A survey drone's camera head, about 0.4 kg, tilts between two upright arms, 120 a year in all. From the tilt axis, with y across and z up, each arm holds a bearing or motor housing with a 44 mm body and four M3 screws on a 52 mm circle at 45°; it hangs from a bridge by four 2.9 mm screws at y = ±26, z = 60 and 72, and takes a cover's two M3 screws at y = ±38, z = 20. A 3 mm pin in the head, 32 mm from the axis and straight below it at mid-travel, must stop the tilt after 100° with up to 9 N; cables cross at z = 73.5 in a 7 mm tunnel, and the cover leaves 49 mm round the axis and to each side, up to z = 78, and 3 mm between bridge and housing flange.

The arm fills the 3 mm gap with a flat plate of aluminium 5052-H32. Laser cutting makes the outline and slots, and the M3 holes are tapped. Three millimetres give six turns of M3 thread, enough for a 0.4 kg head.

The outline is a 47 mm radius below and straight sides up to z = 77.5, inside the cover. A 44.3 mm hole clears the housing's body.

The tilt stop is cut into the plate, so it needs no further part. The arc slot is 3.4 mm wide on a 32 mm radius. Its end centres lie 49.6° to each side of straight down, and the pin's 0.2 mm of play there adds the last 0.4°, which makes 100° in all.

A 9 mm wide notch at the top passes the cables. A 66 × 18 mm slot above the housing lightens the arm. Both arms are cut alike, though only one meets the pin.

The part in CadQuery (millimetres):

```python
"""Yoke arm, drawn flat about the tilt axis: x runs across, y up and z through the plate."""

import math
import cadquery as cq

YOKE_TOP = 80
LOOK_RANGE = (-5, 95)  # the head's tilt, downward
DRIVE_D = 44
DRIVE_SCREW_CIRCLE = 52
ARM_T = 3
ARM_SCREWS = [(y, z) for y in (-26, 26) for z in (60, 72)]
COVER_SCREWS = [(-38, 20), (38, 20)]
LOOK_STOP_R = 32
LOOK_STOP_D = 3


def polar(r, degrees):
    return r * math.cos(math.radians(degrees)), r * math.sin(math.radians(degrees))


def ring_of(d, count=4, start=45):
    return [polar(d / 2, start + 360 * k / count) for k in range(count)]


DRIVE_SCREWS = ring_of(DRIVE_SCREW_CIRCLE)

half, top = 47, YOKE_TOP - 2.5
arm = (
    cq.Workplane("XY")
    .workplane(offset=-ARM_T / 2)
    .moveTo(-half, 0)
    .threePointArc((0, -half), (half, 0))
    .lineTo(half, top)
    .lineTo(-half, top)
    .close()
    .extrude(ARM_T)
    .edges("|Z and >Y")
    .fillet(6)
    .faces(">Z")
    .workplane(origin=(0, 0, 0))
    .circle(DRIVE_D / 2 + 0.15)
    .cutThruAll()
    .pushPoints(DRIVE_SCREWS + COVER_SCREWS)
    .circle(1.5)
    .cutThruAll()
    .pushPoints(ARM_SCREWS)
    .circle(1.6)
    .cutThruAll()
    .pushPoints([(0, top)])
    .slot2D(18, 9, 90)  # cable way
    .cutThruAll()
    .pushPoints([(0, 43)])
    .slot2D(66, 18)
    .cutThruAll()
)

half = (LOOK_RANGE[1] - LOOK_RANGE[0]) / 2 - math.degrees(0.2 / LOOK_STOP_R)  # its ends are the head's hard stops
inner = LOOK_STOP_R - (LOOK_STOP_D + 0.4) / 2
outer = LOOK_STOP_R + (LOOK_STOP_D + 0.4) / 2
look_stop = (
    cq.Workplane("XY")
    .workplane(offset=-ARM_T)
    .moveTo(*polar(outer, 270 - half))
    .threePointArc((0, -outer), polar(outer, 270 + half))
    .tangentArcPoint(polar(inner, 270 + half), relative=False)
    .threePointArc((0, -inner), polar(inner, 270 - half))
    .tangentArcPoint(polar(outer, 270 - half), relative=False)
    .close()
    .extrude(2 * ARM_T)
)

result = arm.cut(look_stop)
```
